The underside of a guitar pedal's aluminium case needs closing. The case's rim is 254 mm long, 104 mm wide at the toe and 82 mm at the heel, with 17 mm corner radii. Your part must not show beyond it.

Measured from the toe end and the centre line, there are four bosses tapped M3, at 33.5 mm, 43 mm to each side, and at 238.5 mm, 33 mm to each side. They are bare metal and stand 0.2 mm out of the painted rim. Their faces are 6.5 mm wide and run outward from the hole toward the rim's edge. At the toe, a rib 2 mm wide and 16.4 mm long, centred on the hole and lying along the case, stands out with each boss and is bare too. No bare face reaches more than 8.2 mm from its hole. A rubber foot goes under each and passes about 400 N when someone stands on the pedal's toe end. A battery is pressed lightly against the inner face by foam.

The part completes the screen against hum, so it has to be in electrical contact with the case. The pedal should be hard to push about, so 200 to 350 g is welcome here. It comes off for each new battery. 10,000 a year.

Weight is wanted, which settles the metal. About 229 cm² at 1.5 mm thick weighs 270 g in steel and only some 93 g in aluminium. It also puts the mass as low as it can be.

I use galvanised sheet, pierced and blanked flat in one stroke, then powder coated black. The coat is masked on the inner face in a patch 18 mm across round each hole, or as far as the plate's edge, which covers the 8.2 mm reach of the bare faces. There the zinc lies on the case's bare bosses, and the four joints earth the plate. As the bosses stand 0.2 mm out, the painted rim can't hold the plate off them.

The outline keeps 0.7 mm inside the rim all round, so a small misfit doesn't show. The four holes are 3.4 mm for M3 screws. Each foot stands under a boss, so the sheet carries its load only a few millimetres sideways and has no ribs or flanges.

The model, in CadQuery:

```python
"""Bottom plate."""

import cadquery as cq

SIDES = (-1, 1)
FOOT_HOLE = 3.4
FEET = [(x, side * y) for x, y in ((33.5, 43), (238.5, 33)) for side in SIDES]
PLATE_T, PLATE_INSET = 1.5, 0.7
BASE_L = 254
BASE_R = 17
BASE_TOE, BASE_HEEL = 52, 41  # half widths


plate = (
    cq.Workplane("XY")
    .polyline([(0, -BASE_TOE), (BASE_L, -BASE_HEEL), (BASE_L, BASE_HEEL), (0, BASE_TOE)])
    .close()
    .offset2D(-PLATE_INSET, "intersection")
    .extrude(PLATE_T)
    .edges("|Z")
    .fillet(BASE_R - PLATE_INSET)
    .faces(">Z")
    .workplane(origin=(0, 0, 0))
    .pushPoints(FEET)
    .hole(FOOT_HOLE)
)

result = plate
```
